The plate that meets a pod's lid, shuts a clean chamber and carries the unlocking gear on its back. Origin: centre of the front face, x right, z up.

- Wall opening: 368 x 316, R27.5, in a 4 mm wall flush with the front face. A lip seal reaching 7.2 mm outside the opening part of the door needs backing 2 mm behind the wall.
- Lid: two keys with 14 mm collars at (±129, 0); two 10 mm pin shanks at (−70, 105) and (70, −105), each with a 38 mm suction cup; M5 x 0.5 sensors at (±150, −143).
- Back: arm, M5 at x ±28, z −148, −100, −75. Key housings, M4 at ±14 beside each key. Latch rail, M3 at z 24, x ±12.5, ±37.5, ±62.5. Other drives, sensors and ties use M3 and M4.

It presses the lid with 60 N. Lid charge must drain to earth. No leaks through threads. 200 yearly.

Everything hangs on this plate, so it is one piece of 6061, 14 mm thick, milled from both sides and anodised with the electrical seats masked bare.

A plug 365 x 313 mm and 6 mm deep fills the opening with 1.5 mm to spare all round. Behind it a flange of 380 x 328 mm stands 7.5 mm out, which backs the whole seal and leaves the 2 mm gap to the wall.

The lid should touch only where it is meant to. I relieve the face by 1 mm inside a 9 mm rim and leave islands round the keys and cups. Each cup sits in a recess 42 mm across and 5 mm deep.

Threads on the back are blind. The M4 core holes end 9.9 mm deep, 3 mm short of the relieved face, so the chamber stays closed there. Only pins, keys and lid sensors pass through. Aluminium keeps the plate near 4 kg, which the lift has to carry.

The model, in CadQuery:

```python
"""Door plate."""

import cadquery as cq

KEY_X = 129
DOOR_PINS = [(-70, 105), (70, -105)]
PITCH = {3: 0.5, 4: 0.7, 5: 0.8}


def both(v, about=0):
    return about - v, about + v


def grid(us, vs):
    return [(u, v) for u in us for v in vs]


def row(middle, pitch, count):
    return [middle + pitch * (k - (count - 1) / 2) for k in range(count)]


def around(centres, pattern):
    return [(a + u, b + v) for a, b in centres for u, v in pattern]


def symmetric(right):
    """A whole outline from its right half."""
    return [*right, *[(-p[0], *p[1:]) for p in reversed(right)]]


OPENING_W, OPENING_H, OPENING_R = 368, 316, 27.5
SMALL_RAIL, SMALL_RAIL_PITCH = 145, 25
LATCH_LENGTH, LATCH_WIDTH = 90, 62
MAPPER_BELT_CENTRES = 64.3
MAPPER_SPRING_D = 8
DOOR_GAP, DOOR_T, DOOR_PLUG = 1.5, 14, 6
DOOR_RIM, DOOR_RELIEF = 9, 1
CUP_SEAT = 5
DOOR_PIN_SEAT_D = 10
LID_SENSORS = grid(both(150), [-143])
DOOR_W, DOOR_H, DOOR_R = OPENING_W - 2 * DOOR_GAP, OPENING_H - 2 * DOOR_GAP, OPENING_R - DOOR_GAP
FLANGE_W, FLANGE_H = 380, 328
DOOR_STANDOFFS = grid(both(160), (-80, 140))
ARM_SCREWS = grid(both(28), (-148, -100, -75))
HOUSING_SCREW_X = 14
LATCH_Z = 24
LATCH_CYLINDER = (60, 78)
LATCH_STOP = (-48, LATCH_CYLINDER[1])
LATCH_STOP_SCREWS = grid([0], both(12))
DOOR_JUNCTION, DOOR_EARTH, VACUUM_TEE, TEE_SCREW = (22, -30), (-20, -34), (-25, 2), (8, -8)
MAPPER_Z = -122
PIVOT_BLOCK_X = 158
PIVOT_BLOCK_T = 12
PIVOT_SCREW_Z = 13.5
MAPPER_MOTOR_X, MAPPER_MOTOR_Z = -100, MAPPER_Z + MAPPER_BELT_CENTRES
AMPLIFIER, AMPLIFIER_SCREWS = (112, -54), grid(both(24), [0])
MAPPER_FLAG_X = 110
MAPPER_SENSOR_Z = MAPPER_Z - 22
MAPPER_BRACKET_SCREWS = grid([-19], both(14))
ROCKER_X = -138
MAPPER_BUFFER = (ROCKER_X, MAPPER_Z - 22)
RETURN_ARM, RETURN_SEAT_D, RETURN_SEAT = 40, MAPPER_SPRING_D + 1, 3
RETURN_FOOT = (ROCKER_X, MAPPER_Z + RETURN_ARM)
IN_FLAG_X = ROCKER_X - 2.5
IN_SENSOR = (IN_FLAG_X, MAPPER_Z + 74)
SLOT_SENSOR_HOLES = grid(both(9.5), [-8])
JUNCTION_HOLES = grid(both(23), both(13))
TIES = {
    "latch 1": (-88, 24), "latch 2": (-10, 122), "door 1": (88, 5), "door 2": (88, -100),
    "door 3": (-52, -92), "door 4": (-95, -151), "eyes": (164, AMPLIFIER[1]),
    "latch feed": (-60, -20), "lower cup": (34, VACUUM_TEE[1]), "door 5": (-100, -28),
}


def drill(piece, d, points, depth):
    """Blind holes from the back of the door."""
    back = cq.Workplane("XZ", origin=(0, DOOR_T, 0))
    return piece.copyWorkplane(back).pushPoints(points).circle(d / 2).cutBlind(depth)


def tap(piece, m, points, depth):
    """Blind M threads; the core hole goes two pitches deeper."""
    piece = drill(piece, m - PITCH[m], points, depth + 2 * PITCH[m])
    return drill(piece, m, points, depth)


x, z, r = DOOR_W / 2, DOOR_H / 2, DOOR_R
keys, pad_x, pad_z = grid(both(KEY_X), [0]), 143, -135
cup_island_d, cup_seat_d, key_island_d, key_hole_d = 52, 42, 23, 14.5
flange_r, thread_l = 10, 8.5

flange = (
    cq.Workplane("XZ", origin=(0, DOOR_PLUG, 0))
    .rect(FLANGE_W, FLANGE_H)
    .extrude(DOOR_PLUG - DOOR_T)
    .edges("|Y")
    .fillet(flange_r)
)

# The face is relieved: the pod's lid lies on the rim, the sensors' pads and four islands
corners = symmetric([
    (pad_x, DOOR_RIM - z, 5),
    (pad_x, pad_z, 7),
    (x - DOOR_RIM, pad_z, 6),
    (x - DOOR_RIM, z - DOOR_RIM, r - DOOR_RIM),
])
relief = cq.Workplane("XZ").polyline([(u, v) for u, v, _ in corners]).close().extrude(-DOOR_RELIEF)
for u, v, radius in corners:
    relief = relief.edges(cq.selectors.NearestToPointSelector((u, DOOR_RELIEF / 2, v))).fillet(radius)

plate = (
    cq.Workplane("XZ")
    .rect(DOOR_W, DOOR_H)
    .extrude(-DOOR_PLUG)
    .edges("|Y")
    .fillet(r)
    .union(flange)
    .cut(relief)
    .pushPoints(DOOR_PINS).circle(cup_island_d / 2).extrude(-DOOR_RELIEF)
    .pushPoints(keys).circle(key_island_d / 2).extrude(-DOOR_RELIEF)
    .pushPoints(DOOR_PINS).circle(cup_seat_d / 2).cutBlind(-CUP_SEAT)
    .pushPoints(DOOR_PINS).circle(DOOR_PIN_SEAT_D / 2).cutBlind(-DOOR_T)
    .pushPoints(keys).circle(key_hole_d / 2).cutBlind(-DOOR_T)
    .pushPoints(LID_SENSORS).circle(5 / 2).cutBlind(-DOOR_T)
)

# On the back: arm, cover, latch, mapper and their wiring
plate = tap(plate, 5, ARM_SCREWS, depth=8)
plate = tap(
    plate,
    4,
    DOOR_STANDOFFS
    + around(keys, grid(both(HOUSING_SCREW_X), [0]))
    + grid(both(PIVOT_BLOCK_X + PIVOT_BLOCK_T / 2), both(PIVOT_SCREW_Z, MAPPER_Z))
    + around([LATCH_CYLINDER], [(8, LATCH_WIDTH / 2 - 5), (LATCH_LENGTH - 8, 5 - LATCH_WIDTH / 2)])
    + around([LATCH_STOP], LATCH_STOP_SCREWS)
    + [DOOR_EARTH],
    thread_l,
)
plate = tap(
    plate,
    3,
    grid(row(0, SMALL_RAIL_PITCH, SMALL_RAIL // SMALL_RAIL_PITCH + 1), [LATCH_Z])
    + around([(MAPPER_MOTOR_X, MAPPER_MOTOR_Z)], MAPPER_BRACKET_SCREWS)
    + around([(MAPPER_FLAG_X, MAPPER_SENSOR_Z)], SLOT_SENSOR_HOLES)
    + around([IN_SENSOR], [(v, u) for u, v in SLOT_SENSOR_HOLES])
    + around([AMPLIFIER], AMPLIFIER_SCREWS)
    + around([DOOR_JUNCTION], JUNCTION_HOLES)
    + around([VACUUM_TEE], [TEE_SCREW])
    + [MAPPER_BUFFER],
    thread_l,
)
plate = drill(plate, RETURN_SEAT_D, [RETURN_FOOT], RETURN_SEAT)
plate = tap(plate, 3, list(TIES.values()), 5.5)

result = plate
```
